A shoulder harness pulls the control wire of an artificial arm through a stiff plate. The plate can't be sewn straight to the harness's 3 mm neoprene, which would stretch and tear round it. We want a layer between them that spreads the pull.

Datum: the middle of the plate's lower end. The plate is 32 mm wide and 95 mm long, with a rounded top, and leans 4° to the left. Its back has open channels for wire and fittings, which this layer has to close. Below, a 50 mm webbing ends 0.5 mm short of the datum, between 27 mm left and 23 mm right of it.

The pull is 200 N at worst, downward along the plate. The layer is sewn on by hand with 0.8 mm thread and worn against clothing, in sweat. One per harness, 50 a year.

Leather suits this place: it hardly stretches beside neoprene, bends with the shoulder and holds a stitch near its edge. The patch is cut from 1.5 mm hide, with the holes for its edge stitches in the same cut, so that this sewing comes out even.

Its lower edge is 50 mm wide and butts against the webbing. It rises about 100 mm and leans left with the plate, so it backs the plate's full length and closes the channels. The upper corners are rounded by 8 to 20 mm and leave no point to peel.

Each long side has 18 holes of 1.6 mm, set 3 mm in. The lower 14 are 3.2 mm apart for whip stitches over the edge, and the upper four are 5 mm apart for running stitches. Shared evenly, 200 N over 36 holes is under 6 N each.

CAD program (CadQuery, mm):

```python
"""Anchor patch. The origin lies 1 mm below the middle of the plate's lower end, so the webbing ends at y = 0.5."""

import cadquery as cq

PATCH_T, PATCH_OUTLINE = 1.5, [(-27, 0.5, 2), (23, 0.5, 2), (20, 76, 20), (2, 97, 12), (-19, 100, 8), (-31, 82, 12)]
STITCH_PITCH = 5
STITCH_HOLE = 1.6
STITCH_INSET = 3
PATCH_STITCHES = 2
WHIP_STITCHES, WHIP_PITCH = 14, 3.2  # over the patch's edges, below its running stitches


def stitch_row(start, run, stitches):
    return [start + run * (STITCH_PITCH * (k + 1)) for k in range(2 * stitches)]


def patch_rows():
    """Along each edge of the patch: the holes of the whip stitches and those of the running stitches."""
    for start, end, side in ((PATCH_OUTLINE[0], PATCH_OUTLINE[-1], -1), (PATCH_OUTLINE[1], PATCH_OUTLINE[2], 1)):
        first = cq.Vector(start[0] - side * STITCH_INSET, start[1], 0)
        run = cq.Vector(end[0] - start[0], end[1] - start[1], 0).normalized()
        whipped = [first + run * (STITCH_PITCH + k * WHIP_PITCH) for k in range(WHIP_STITCHES)]
        yield whipped, stitch_row(whipped[-1], run, PATCH_STITCHES)


def make_anchor_patch():
    patch = cq.Workplane("XY").polyline([(x, y) for x, y, _ in PATCH_OUTLINE]).close().extrude(PATCH_T)
    for x, y, radius in PATCH_OUTLINE:
        corner = cq.selectors.NearestToPointSelector((x, y, PATCH_T / 2))
        patch = patch.edges("|Z").edges(corner).fillet(radius)
    holes = [hole for whipped, running in patch_rows() for hole in whipped + running]
    return patch.cut(cq.Workplane("XY").pushPoints(holes).circle(STITCH_HOLE / 2).extrude(PATCH_T))


result = make_anchor_patch()
```
